We need the starboard half of a split towing-tank boat, two a year. Datum: x forward from the stern end of the flat inner face, y outboard, z up from the keel.

It turns about a vertical pivot at x −3.5, y −1, from closed to 30° off the centreline, and its mirrored twin must not foul it. The deck is at z 130. A pivot block sits in the stern deck, 20 mm deep and 24 mm wide, from x 14 aft.

Two 15 mm rails lie on the deck along y 8.5 and y 136.5, from x 382 to 529 and 554. Their M3 inserts, 5 × 8 mm, stand at x 389 and 520 inboard, and at 389 and 546 outboard. A 5 × 30 mm insert stands at x 411.7, y 8.5.

Ballast pads lie at z 12 around (190, 66) and (649, 59), under 80 mm discs. The hull floats 6 to 7 kg with 50 mm of freeboard and takes 50 N of drag. Maximum length is 1,350 mm.

Two hulls a year don't justify a mould, so this one is routed from glued-up cedar, from above and below, and painted. It is about 1,223 mm long and 144 mm broad.

The hold is open. Its floor lies 12 mm above the keel, which puts the pads at their height. The inner wall is 16 mm and the outer rim about 18 mm amidships, so both carry a 15 mm rail. The hold's upright corners have a 15 mm radius for a long cutter.

The stern is bevelled at 30° from the inner face, so the two halves can swing to their full angle. Aft of about x 185 the keel rises on a 1,200 mm arc, which moves the buoyancy forward. By estimate about 63 mm of freeboard is left.

All holes are blind, to keep the skin whole. The long insert's hole is 5.2 × 33 mm, which leaves a 0.1 mm bond line. There is also a small blind hole in the bow deck.

The part in FreeCAD (millimetres):

```python
"""Starboard hull. It is drawn to the brief's datum and mirrored at the end, so outboard is -Y in the finished solid."""

import FreeCAD as App
import Part
from FreeCAD import Vector
import math

POSE = 22.5  # each hull off the bisector, as set
OPEN = 30  # fully open, a V of 60 degrees
DEPTH, BREADTH, BAND = 130, 144, 12
BOW, STERN, TRANSOM_RAKE = 1085, -112, 22.5
PIVOT_AFT, PIVOT_OFF = 3.5, 1  # the apex pivot lies behind the knuckles, in the slit between the closed hulls
FAIR_AFT, FAIR_IN = -170, -6  # the lines run on past the transom and the inner face
HULL_NET = {  # height: control points from stern to stem
    0: ((FAIR_AFT, 38), (0, 62), (200, 90), (430, 98), (620, 88), (760, 56), (850, 24), (952, 9), (957, FAIR_IN)),
    4: ((FAIR_AFT, 74), (0, 96), (200, 122), (440, 133), (650, 116), (790, 78), (880, 43), (1019, 13), (1024, FAIR_IN)),
    42: ((FAIR_AFT, 112), (0, 128), (210, 143), (460, 146), (630, 135), (770, 102), (880, 50), (977, 11), (982, FAIR_IN)),
    88: ((FAIR_AFT, 130), (20, 137), (270, 142), (530, 143), (700, 142), (850, 119), (940, 71), (1046, 22), (1058, FAIR_IN)),
    DEPTH - BAND: ((FAIR_AFT, BREADTH), (100, BREADTH), (420, BREADTH), (700, BREADTH), (870, BREADTH), (980, 135), (1060, 96), (1084, 32), (BOW, FAIR_IN)),
}
RUN_X, RUN_R, RUN_SINK = 270, 1200, 3  # the keel rises aft on this arc, which brings the buoyancy under the tow mount
INNER_RIM, FLOOR, HOLD_CORNER = 16, 12, 15
KNEE = (INNER_RIM * math.tan(math.radians(OPEN / 2)), INNER_RIM)
HOLD_NET = {  # height: control points of the hold's outer wall, from its after end to the inner wall; then the knee of the inner wall
    FLOOR: ((150, 87), (220, 95), (320, 98), (450, 98), (590, 91), (682, 81), (715, 69), (770, 56), (773, 30), (182, 30)),
    FLOOR + 4: ((110, 104), (190, 116), (320, 123), (480, 124), (630, 109), (743, 82), (804, 59), (905, 42), (910, INNER_RIM), (142, INNER_RIM)),
    52: ((-140, 100), (90, 124), (320, 126), (510, 126), (650, 124), (765, 93), (815, 62), (903, 43), (908, INNER_RIM), KNEE),
    96: ((-98, 125), (100, 126), (360, 126), (570, 126), (730, 126), (895, 118), (950, 75), (1030, 43), (1035, INNER_RIM), KNEE),
    DEPTH + 1: ((-105, 126), (120, 126), (420, 126), (680, 126), (840, 126), (945, 112), (1020, 78), (1050, 42), (1056, INNER_RIM), KNEE),
}
HARD_WIDTH, HARD_NOSE, REBATE = 24, 14, 20
BOW_HOLE = (1068, 9)
INSERT_D = 5
INSERT_HOLE = 11
SWIVEL_HOLE_D, SWIVEL_HOLE, SWIVEL_LEAD_IN = 5.2, 33, 0.6  # the hole leaves a bond line of 0.1
BAR = 15
BEAM_X = 380
RAIL_LINES = (INNER_RIM - BAR / 2, BREADTH - BAR / 2)
RAIL_SCREWS = ((389, 520), (389, 546))


def sin(angle):
    return math.sin(math.radians(angle))


def cos(angle):
    return math.cos(math.radians(angle))


def tan(angle):
    return math.tan(math.radians(angle))


def crossing(line, x=BEAM_X):
    """How far along a rail, as the V is set, a line across the boat passes over it."""
    return (x + (line + PIVOT_OFF) * sin(POSE)) / cos(POSE) - PIVOT_AFT


def bevel_corner(inset):
    """Where the stern bevel, moved in by inset, meets the transom."""
    y = (inset / cos(OPEN) - (STERN - BREADTH * tan(TRANSOM_RAKE)) * tan(OPEN)) / (1 + tan(TRANSOM_RAKE) * tan(OPEN))
    return STERN - (BREADTH - y) * tan(TRANSOM_RAKE), y


SWIVEL_AT = crossing(RAIL_LINES[0])
SWIVEL_SPOT = (SWIVEL_AT, RAIL_LINES[0])
RAIL_INSERTS = [(x, y) for y, screws in zip(RAIL_LINES, RAIL_SCREWS) for x in screws]


def waterlines(net, count=21):
    """Heights and control points of the waterlines that a net's rows blend into, as a Bezier curve blends its points."""
    last = len(net) - 1
    for t in (k / (count - 1) for k in range(count)):
        shares = [math.comb(last, i) * t**i * (1 - t) ** (last - i) for i in range(last + 1)]
        blend = lambda values: sum(share * value for share, value in zip(shares, values))
        yield blend(net), [tuple(map(blend, zip(*column))) for column in zip(*net.values())]


def fair_curve(points, z):
    """A clamped cubic curve on its control points."""
    spans = len(points) - 3
    curve = Part.BSplineCurve()
    curve.buildFromPolesMultsKnots([Vector(x, y, z) for x, y in points], [4] + [1] * (spans - 1) + [4],
                                   list(range(spans + 1)), False, 3)
    return curve


def line(start, end):
    return Part.LineSegment(start, end).toShape()


def prism(points, z, height):
    """An upright prism on a polygon."""
    corners = [Vector(x, y, z) for x, y in points]
    return Part.Face(Part.makePolygon(corners + corners[:1])).extrude(Vector(0, 0, height))


def hull_skin():
    """The solid port hull: lofted through its waterlines, with an upright band under the deck edge."""
    sections = []
    for z, points in waterlines(HULL_NET):
        stern, stem = Vector(*points[0], z), Vector(*points[-1], z)
        corner = Vector(FAIR_AFT, FAIR_IN, z)
        sections.append(Part.Wire([fair_curve(points, z).toShape(), line(stem, corner), line(corner, stern)]))
    skin = Part.makeLoft(sections, True, False, False, 8)
    top = max(skin.Faces, key=lambda face: face.CenterOfMass.z)
    skin = skin.fuse(top.extrude(Vector(0, 0, BAND)))

    # The flat inner face, the bevel that lets the sterns swing in, and the transom
    wide = 2 * BREADTH
    outline = [(0, 0), (BOW + 20, 0), (BOW + 20, wide), (STERN + BREADTH * tan(TRANSOM_RAKE), wide), bevel_corner(0)]
    skin = skin.common(prism(outline, -1, DEPTH + 2))

    # The run of the keel
    def on_run(x):
        return Vector(x, -wide, RUN_R - RUN_SINK - math.sqrt(RUN_R**2 - (x - RUN_X) ** 2))

    fore, aft = on_run(RUN_X), on_run(FAIR_AFT)
    low_fore, low_aft = Vector(RUN_X, -wide, -DEPTH), Vector(FAIR_AFT, -wide, -DEPTH)
    run = Part.Wire([
        Part.Arc(fore, on_run((RUN_X + FAIR_AFT) / 2), aft).toShape(),
        line(aft, low_aft),
        line(low_aft, low_fore),
        line(low_fore, fore),
    ])
    return skin.cut(Part.Face(run).extrude(Vector(0, 2 * wide, 0)))


def root(function, low, high):
    """Where a function that starts below zero and ends above it passes zero."""
    for _ in range(60):
        middle = (low + high) / 2
        if function(middle) < 0:
            low = middle
        else:
            high = middle
    return (low + high) / 2


def corner_arc(start, end, centre):
    """The short arc of a hold corner."""
    middle = (start + end) * 0.5 - centre
    middle.normalize()
    return Part.Arc(start, centre + middle * HOLD_CORNER, end).toShape()


def hold_line(wall, knee, z):
    """A waterline of the hold: the outer wall, the inner wall to the knee, the bevel and the after end, with round corners."""
    curve = fair_curve(wall, z)
    edge = curve.toShape()
    first, last = edge.ParameterRange
    aft, inner = wall[0][0], wall[-1][1]

    def centre(u):
        """Centre of a corner that touches the outer wall at u."""
        along = edge.tangentAt(u)
        return edge.valueAt(u) + Vector(along.y, -along.x, 0) * HOLD_CORNER

    u_stern = root(lambda u: centre(u).x - aft - HOLD_CORNER, first, last)
    u_nose = root(lambda u: inner + HOLD_CORNER - centre(u).y, first, last)

    # Centres of the four corners
    heel_y = knee[1] + (knee[0] - aft) * tan(OPEN)
    stern_at, nose_at = centre(u_stern), centre(u_nose)
    knee_at = Vector(knee[0] + HOLD_CORNER * tan(OPEN / 2), knee[1] + HOLD_CORNER, z)
    heel_at = Vector(aft + HOLD_CORNER, heel_y + HOLD_CORNER * tan((90 - OPEN) / 2), z)

    # From each straight wall to the centres of its corners
    off_inner = Vector(0, HOLD_CORNER, 0)
    off_bevel = Vector(sin(OPEN), cos(OPEN), 0) * HOLD_CORNER
    off_aft = Vector(HOLD_CORNER, 0, 0)

    return Part.Wire([
        curve.toShape(u_stern, u_nose),
        corner_arc(edge.valueAt(u_nose), nose_at - off_inner, nose_at),
        line(nose_at - off_inner, knee_at - off_inner),
        corner_arc(knee_at - off_inner, knee_at - off_bevel, knee_at),
        line(knee_at - off_bevel, heel_at - off_bevel),
        corner_arc(heel_at - off_bevel, heel_at - off_aft, heel_at),
        line(heel_at - off_aft, stern_at - off_aft),
        corner_arc(stern_at - off_aft, edge.valueAt(u_stern), stern_at),
    ])


def hull_hold():
    """The open hold: upright at the inner wall, sloping at both ends, rounded at the floor."""
    sections = [hold_line(wall, knee, z) for z, (*wall, knee) in waterlines(HOLD_NET)]
    return Part.makeLoft(sections, True, False, False, 8)


body = hull_skin().cut(hull_hold())

# Rebate for the pivot block
reach = 2 * FAIR_AFT
rebate = [(HARD_NOSE, FAIR_IN), (HARD_NOSE, HARD_WIDTH), (HARD_WIDTH * tan(OPEN / 2), HARD_WIDTH),
          (reach, HARD_WIDTH / cos(OPEN) - reach * tan(OPEN)), (reach, FAIR_IN)]
body = body.cut(prism(rebate, DEPTH - REBATE, REBATE))

# For the short inserts, and the plain hole in the bow
down = Vector(0, 0, -1)
for x, y in [*RAIL_INSERTS, BOW_HOLE]:
    body = body.cut(Part.makeCylinder(INSERT_D / 2, INSERT_HOLE, Vector(x, y, DEPTH), down))

swivel = Vector(*SWIVEL_SPOT, DEPTH)
sink_r = SWIVEL_HOLE_D / 2 + SWIVEL_LEAD_IN
body = body.cut(Part.makeCylinder(SWIVEL_HOLE_D / 2, SWIVEL_HOLE, swivel, down))
body = body.cut(Part.makeCone(sink_r, 0, sink_r, swivel, down))

result = body.mirror(Vector(0, 0, 0), Vector(0, 1, 0))
Part.show(result)
```
